Four batteries of 41 kg stand side by side on a rubber mat in a steel box, 709 mm wide inside, and must be held down when the vehicle bounces: allow 1.6 kN upward in all. At each end of the box a fixed tab carries a vertical M8 screw, 25 mm from the wall, that can press down from above. The tabs' undersides are 15 mm above the batteries' flat tops. Capped terminals, 28 mm across, stand 135 mm to the front and rear of the screws' line. One is needed per machine, 60 a year, where acid fumes and damp occur.

One bar across all four tops needs just the two screws that are there. Spread along 659 mm between them, 1.6 kN bends it with 132 Nm. Flat bar of 40 x 12 mm has 960 mm³, so it sees 137 MPa, safe for S235; 8 mm bar would reach about 310. At 12 mm it still slides in under the tabs with 3 mm to spare, and 40 mm of width stays far from the terminals. It's sawn to 700 mm, 4.5 mm short of the wall at each end, and zinc plated. Screws pressing on a smooth bar would let it creep toward a terminal, so each tip sits in a drilled socket, 8.5 mm across and 4 deep.

The part in OpenSCAD (millimetres):

```openscad
// Battery bar, drawn about its middle: its length lies along z, and its top, with the sockets, looks toward +y.

$fn = 96;

BOX_HALF = 357;
BOX_T = 2.5;
TAB = 50;
BATTERY_BAR_T = 12;
BAR_SOCKET = [8.5, 4];

BOX_INNER = BOX_HALF - BOX_T;
BAR_SCREW_X = BOX_INNER - TAB / 2;

// A blind hole that ends in the drill's point.
module drilled(d, depth) {
    rotate_extrude()
        polygon([
            [0, -depth - d / 2 / tan(59)],
            [d / 2, -depth],
            [d / 2, 1],
            [0, 1]
        ]);
}

module bar() {
    difference() {
        cube([40, BATTERY_BAR_T, 2 * BOX_INNER - 9], center = true);
        for (s = [-1, 1])
            translate([0, BATTERY_BAR_T / 2, s * BAR_SCREW_X])
                rotate([-90, 0, 0])
                    drilled(BAR_SOCKET[0], BAR_SOCKET[1]);
    }
}

bar();
```
